Inside a hollow gear shaft, this piece keeps four air channels apart and leaves the middle free for a tube of leads. Datum: the shaft's lower face; z up.
- The shaft's bore is 13 mm, from z = 1 to 84.5. Below it is a pocket, 13.3 mm along the 0° line and 17 mm across it.
- Holes through the shaft's wall at 30°, 150°, 210° and 330° join the bore at z = 4.3. The partner of each, a 2 mm hole at the same angle, lies at z = 59.5, 65.5, 71.5 and 77.5 in that order.
- The tube is 8 mm across and runs the whole length.
- Air at 8 bar, with no leak from channel to channel.
- The shaft is case hardened with this piece already inside.
- No drilling deeper than ten diameters from one end.
- One per shaft, 600 a year.

Four drilled channels over 73 mm would be far too deep for their width. Grooves on the outside of a sleeve need no deep drill, and the shaft's bore closes them. Mild steel S235 can be copper brazed into the shaft and then go through the hardening with it. The sleeve is turned to 12.97 mm, which leaves the copper 0.015 mm all round.

The 8.2 mm bore is drilled from both ends. Each groove is 3 mm wide with its floor 5.2 mm from the axis, so it passes more than the 2 mm hole that feeds it and leaves 1.1 mm of wall. All four have one length, to the highest hole. The narrowest land between two is 3.8 mm.

A head with flats 13.1 mm apart keys into the pocket and sets the angle. The grooves end 1.8 mm above this head. Only the braze seals one channel from the next, so every channel needs a leak test.

The part in CadQuery (millimetres):

```python
"""Channel sleeve."""

import math
import cadquery as cq

LEAD_IN = 0.4
HOUSING_HEIGHT = 37
HOUSING_Z = 71.5
TOP_Z = HOUSING_HEIGHT / 2
BOSS_Z = -24
FLANGE_THICK = 7
FLANGE_GAP = 0.5
PINION_Z = HOUSING_Z + BOSS_Z - FLANGE_GAP - FLANGE_THICK
PINION_LENGTH = 84.5
AIR_ANGLES = (30, 150, 210, 330)
AIR_Z = 4.3
KEY_DEPTH = 1
SLEEVE_D, SLEEVE_BORE, SLEEVE_HEAD_D, SLEEVE_FLATS, SLEEVE_HEAD = 12.97, 8.2, 16, 13.1, 0.9
FLUTE_WIDTH, FLUTE_FLOOR, SLEEVE_MOUTH = 3, 5.2, 0.4
BASE_Z = HOUSING_Z + TOP_Z
RING_PITCH = 6
RING_CHANNELS = [9.5 + k * RING_PITCH for k in range(4)]


def radial(angle):
    return cq.Vector(math.cos(math.radians(angle)), math.sin(math.radians(angle)), 0)


FEED_HEIGHTS = [BASE_Z + z - PINION_Z for z in RING_CHANNELS]

bore, head_z = SLEEVE_BORE / 2, KEY_DEPTH - SLEEVE_HEAD
sleeve = (
    cq.Workplane("XZ")
    .polyline([
        (bore + SLEEVE_MOUTH, head_z),
        (SLEEVE_HEAD_D / 2, head_z),
        (SLEEVE_HEAD_D / 2, KEY_DEPTH),
        (SLEEVE_D / 2, KEY_DEPTH),
        (SLEEVE_D / 2, PINION_LENGTH - LEAD_IN),
        (SLEEVE_D / 2 - LEAD_IN, PINION_LENGTH),
        (bore + SLEEVE_MOUTH, PINION_LENGTH),
        (bore, PINION_LENGTH - SLEEVE_MOUTH),
        (bore, head_z + SLEEVE_MOUTH),
    ])
    .close()
    .revolve(360, (0, 0, 0), (0, 1, 0))
)
sleeve = sleeve.intersect(
    cq.Workplane("XY").box(SLEEVE_FLATS, 2 * SLEEVE_HEAD_D, PINION_LENGTH, centered=(True, True, False))
)
for angle in AIR_ANGLES:
    flute = (
        cq.Workplane(cq.Plane(radial(angle) * FLUTE_FLOOR, xDir=(0, 0, 1), normal=radial(angle)))
        .center((AIR_Z + FEED_HEIGHTS[-1]) / 2, 0)
        .slot2D(FEED_HEIGHTS[-1] - AIR_Z + FLUTE_WIDTH, FLUTE_WIDTH)
        .extrude(SLEEVE_D)
    )
    sleeve = sleeve.cut(flute)

result = sleeve
```
